Background: eight tap spindles turn at 1,500 rpm in bronze bushes, close together. One plate carries all the bushes under the tapping head.

Datum: the middle of the taps on the plate's underside.
- Bushes at (±34.5, ±5.5) and (±45.5, ±5.5), pressed in from below. Each is knurled to 9.04 mm, 28 mm long, with a flange 10.5 mm across. Nothing else holds them.
- The frame above has a window 140 x 64 mm, M10 threads at (±101, ±20) and fixed 8 mm dowels at (±100, 0), which stand out 12 mm.
- Load: one lane's four taps, jammed while backing out, pull their bushes down with 2,100 N.
- Cutting oil and fine brass chips all round.
- The plate must come off and go back without new alignment.
- It moves with the head, so low weight helps.
- Make 60 a year.

Hole positions matter most. If one lane jams, 2,100 N hangs 61 mm from one pair of screws and 141 mm from the other: 2,100 × 61 × 141 / 202 = 89,000 N mm. Beside the bush holes 126 x 20 mm is left, which gives 11 MPa.

Phenolic laminate is therefore strong enough. It weighs about half as much as aluminium, stands cutting oil and needs no finish. The bushes' knurls bite into it; whether they hold 525 N each is to be tested.

Neighbouring 9 mm seats leave a web of only 2 mm. Interference is kept to 0.04 mm for its sake, and a 0.3 mm chamfer starts each bush straight.

The plate measures 245 x 144 mm. Bush seats and the round dowel hole are reamed, and the dowel slot is milled, from one zero in one holding. Hole and slot are 8.02 mm wide, and 11 mm holes clear the screws.

With two round holes the plate could jam on its dowels: 200 mm apart, they forgive at most 0.02 mm of difference in spacing, and laminate that swells by only 0.01% in damp or warmth uses that up. The one at (-100, 0) is therefore a slot 9 mm long, lying along x, which leaves its dowel 0.5 mm each way; the other is round.

The part in build123d (millimetres):

```python
"""Guide plate."""

from build123d import *

SPACING = 11
LANE = 40
TAPS = [(side * LANE + sx * SPACING / 2, sy * SPACING / 2) for side in (-1, 1) for sx in (-1, 1) for sy in (-1, 1)]
GUIDE_PLATE = (245, 144, 20)
GUIDE_SCREWS = [(x, y) for x in (-101, 101) for y in (-20, 20)]
HEAD_DOWELS, DOWEL_D, PRESS = [(-100, 0), (100, 0)], 8, 0.02
DOWEL_SLOT = 9  # length along x, for the first dowel: the laminate swells
BUSH_D = 9
CLEAR = {3: 3.4, 4: 4.5, 5: 5.5, 6: 6.6, 8: 9, 10: 11, 12: 13.5}
UP = (0, 0, 1)
DOWN = (0, 0, -1)
ON_FLOOR = (Align.CENTER, Align.CENTER, Align.MIN)
CUT = Mode.SUBTRACT


def level(spots, z):
    return [(x, y, z) for x, y in spots]


def at(origin, z_dir=UP, x_dir=None):
    return Plane(origin=origin, x_dir=x_dir, z_dir=z_dir).location


def boss(d, length, spots, along=UP, mode=Mode.ADD):
    with Locations(*[at(spot, along) for spot in spots]):
        Cylinder(d / 2, length, align=ON_FLOOR, mode=mode)


def holes(d, depth, spots, along=DOWN):
    boss(d, depth, spots, along, CUT)


def seats(d, depth, spots, along=DOWN, lead=0.5):
    """Bores with a lead-in chamfer."""
    holes(d, depth, spots, along)
    with Locations(*[at(spot, along) for spot in spots]):
        Cone(d / 2 + lead, d / 2, lead, align=ON_FLOOR, mode=CUT)


with BuildPart() as part:
    Box(*GUIDE_PLATE, align=ON_FLOOR)
    seats(BUSH_D, GUIDE_PLATE[2], level(TAPS, 0), UP, 0.3)
    holes(CLEAR[10], GUIDE_PLATE[2], level(GUIDE_SCREWS, 0), UP)
    holes(DOWEL_D + PRESS, GUIDE_PLATE[2], level(HEAD_DOWELS[1:], 0), UP)
    with BuildSketch(), Locations(HEAD_DOWELS[0]):
        SlotOverall(DOWEL_SLOT, DOWEL_D + PRESS)
    extrude(amount=GUIDE_PLATE[2], mode=CUT)

result = part.part
```
